The root half of a drone's propeller blade, which turns anticlockwise seen from above, is too thick to mould in one go, as the shop keeps every wall under 4.5 mm; this core goes inside, and the blade's outer layer is moulded over it. From the pivot's axis and the eye's mid-plane, the finished eye is 38 mm across and 13 thick, and the aerofoil thins from 11.6 mm at 21 mm out to 4.9 at 196 and 4.4 at 221, and is 34 mm wide at 21, 66 at 96 and 54 at 221. A bronze bush, 14 mm across with a waist 12.5 across and 3 wide at mid-plane, must be held fast; the blade pulls with 4 kN at full speed, in wet air. 3,000 a year are needed.

The thickness tells me where the core must end: at 221 mm the blade is down to 4.4 mm and can be moulded in one shot. So the core runs from the eye to there, along the blade's camber, and thins from 4.2 to 1.4 mm.

In the eye it is a disc 32 mm across and 4.4 mm thick, which leaves 4.3 mm for the outer layer on each face. It is moulded round the bush and fills its waist, so the bush can't slide out.

I use nylon with 30 % glass for strength, and the outer layer should be the same, so that both shrink and swell alike. I don't rely on the two melting together: three 3.5 mm holes, 60, 85 and 110 mm out, fill with the second shot and lock the layers. Two small pips, 135 and 210 mm out, reach the blade's surface and hold the core central in the second mould.

The model, in CadQuery:

```python
"""Blade core CCW."""

import math
import cadquery as cq

ROTOR_D = 914
BLADE_PIVOT = 36
BLADE_ROOT_T, BLADE_ROOT_D, BLADE_SHANK = 13, 38, 16
WASHER_BORE = 14
WASHER_GRIP = 0.06
BLADE_BUSH_OUT = 0.8
BLADE_BUSH_WAIST = (12.5, 3)
BLADE_L, BLADE_EDGE, BLADE_STEP, BLADE_BLUNT = ROTOR_D / 2 - BLADE_PIVOT, 1, 25, 75  # the section is an oval at the eye, and an aerofoil from that span on
BLADE_ROWS = [  # evenly spaced up to the tip: y and z of the leading edge; y and z of the trailing edge; thickness; camber
    (15, 0, -8, 0, 11.6, 0), (17, 0, -17, 0, 11.6, 0), (17.8, 2.2, -24, -4.5, 10.6, 0.6), (19.5, 4.6, -39, -12, 8.6, 1.9), (22, 6, -44, -16, 7.5, 2.7), (23.5, 6.3, -43, -15.8, 6.7, 3),
    (24, 6.2, -40, -13, 6, 3), (24, 5.9, -37, -10.4, 5.5, 3), (24, 5.4, -33.5, -8.3, 4.9, 2.8), (24, 5, -30, -6.6, 4.4, 2.6), (23.5, 4.7, -27, -5.2, 4.2, 2.4), (23, 4.4, -24, -4, 3.8, 2.2),
    (22, 4.1, -21, -2.9, 3.5, 2), (21, 3.8, -18.5, -1.9, 3.1, 1.7), (20, 3.5, -16, -1, 2.8, 1.5), (18.5, 3, -13.5, -0.8, 2.5, 1.2), (16.5, 2, -11.5, -1.2, 2.3, 1), (10, -1, -7, -2.4, 1.7, 0.3)]
BLADE_SPANS = [BLADE_L - BLADE_STEP * n for n in reversed(range(len(BLADE_ROWS)))]
BLADE_CORE_ROWS = [  # the first shot: how far it lies inside the leading and the trailing edge, and its thickness
    (2.5, 2.5, 4.2), (2.5, 2.5, 4.2), (2.5, 4.5, 4.2), (2.8, 11, 3.8), (3, 15, 3.4), (3.5, 17, 3), (4.5, 18, 2.6), (5.5, 19, 2.2), (7.5, 21, 1.8), (10, 24, 1.4)]
BLADE_CORE_HEEL = -15.7
BLADE_CORE_EYE, BLADE_PIPS, BLADE_PIP_D = (32, 4.4), [(135, 2), (210, 4)], 2.5
BLADE_KEYS, BLADE_KEY_D = [(x, -2) for x in (60, 85, 110)], 3.5  # the second shot fills these holes in the core, and locks the two together


def rods(places, d):
    """Upright rods, longer than the blade is thick."""
    return (
        cq.Workplane("XY", origin=(0, 0, -BLADE_ROOT_D))
        .pushPoints(places)
        .circle(d / 2)
        .extrude(2 * BLADE_ROOT_D)
    )


def aerofoil(span, row, side):
    """Points from the leading to the trailing edge: on top (side 1) or below (-1)."""
    y0, z0, y1, z1, thickness, camber = row
    points, blunt = [], min(max((BLADE_BLUNT - span) / (2 * BLADE_STEP), 0), 1)
    for t in (0, 0.04, 0.13, 0.3, 0.5, 0.72, 0.9, 1):
        full = (1 - blunt) * 2.6 * math.sqrt(t) * (1 - t) + blunt * (4 * t * (1 - t)) ** 0.4
        points.append(cq.Vector(span, y0 + (y1 - y0) * t, z0 + (z1 - z0) * t + 4 * camber * t * (1 - t) + side * (BLADE_EDGE + (thickness - BLADE_EDGE) * full) / 2))
    return points


def chord_spline(points):
    return cq.Edge.makeSpline(points, parameters=[0, 0.1, 0.2, 0.36, 0.53, 0.72, 0.88, 1])


def vane(rows):
    sections = []
    for span, row in zip(BLADE_SPANS, rows):
        top, under = aerofoil(span, row, 1), aerofoil(span, row, -1)
        sections.append(cq.Wire.assembleEdges([
            chord_spline(top),
            cq.Edge.makeLine(top[-1], under[-1]),
            chord_spline(under),
            cq.Edge.makeLine(under[0], top[0]),
        ]))
    return cq.Workplane(obj=cq.Solid.makeLoft(sections))


def core_vane():
    """It lies along the blade's camber line."""
    rows = []
    for (y0, z0, y1, z1, _, camber), (lead, trail, thickness) in zip(BLADE_ROWS, BLADE_CORE_ROWS):
        start, end = lead / (y0 - y1), 1 - trail / (y0 - y1)
        edges = [v for t in (start, end) for v in (y0 + (y1 - y0) * t, z0 + (z1 - z0) * t + 4 * camber * t * (1 - t))]
        rows.append((*edges, thickness, camber * (end - start) ** 2))
    return vane(rows)


def blade_eye(d, thickness, heel):
    """With its shank, drafted both ways from the parting; its heel has a flat, on which the gate is cut off flush."""
    eye = (
        cq.Workplane("XY")
        .center(BLADE_SHANK / 2, 0)
        .slot2D(BLADE_SHANK + d, d)
        .extrude(thickness / 2, taper=2)
        .mirror("XY", union=True)
    )
    behind = cq.Workplane("YZ", origin=(heel, 0, 0)).rect(2 * d, 2 * d).extrude(-d)
    return eye.cut(behind)


def blade_bore():
    """The blade's core grips the bush's waist; each end stands out and holds a friction washer."""
    d, end, (waist, width) = WASHER_BORE + WASHER_GRIP, BLADE_ROOT_T / 2 + BLADE_BUSH_OUT, BLADE_BUSH_WAIST
    half = [(0, end), (d / 2, end), (d / 2, width / 2), (waist / 2, width / 2)]
    return (
        cq.Workplane("XZ")
        .polyline(half + [(r, -z) for r, z in reversed(half)])
        .close()
        .revolve(360, (0, 0, 0), (0, 1, 0))
    )


def make_blade_core_ccw():  # the thick half of the blade is moulded in two shots, so that it is solid and has no voids
    """Its pips reach the blade's skin, and centre it in the second mould."""
    pips = rods(BLADE_PIPS, BLADE_PIP_D).intersect(vane(BLADE_ROWS))
    return (
        core_vane()
        .cut(rods(BLADE_KEYS, BLADE_KEY_D))
        .union(blade_eye(*BLADE_CORE_EYE, BLADE_CORE_HEEL))
        .union(pips)
        .cut(blade_bore())
    )


result = make_blade_core_ccw()
```
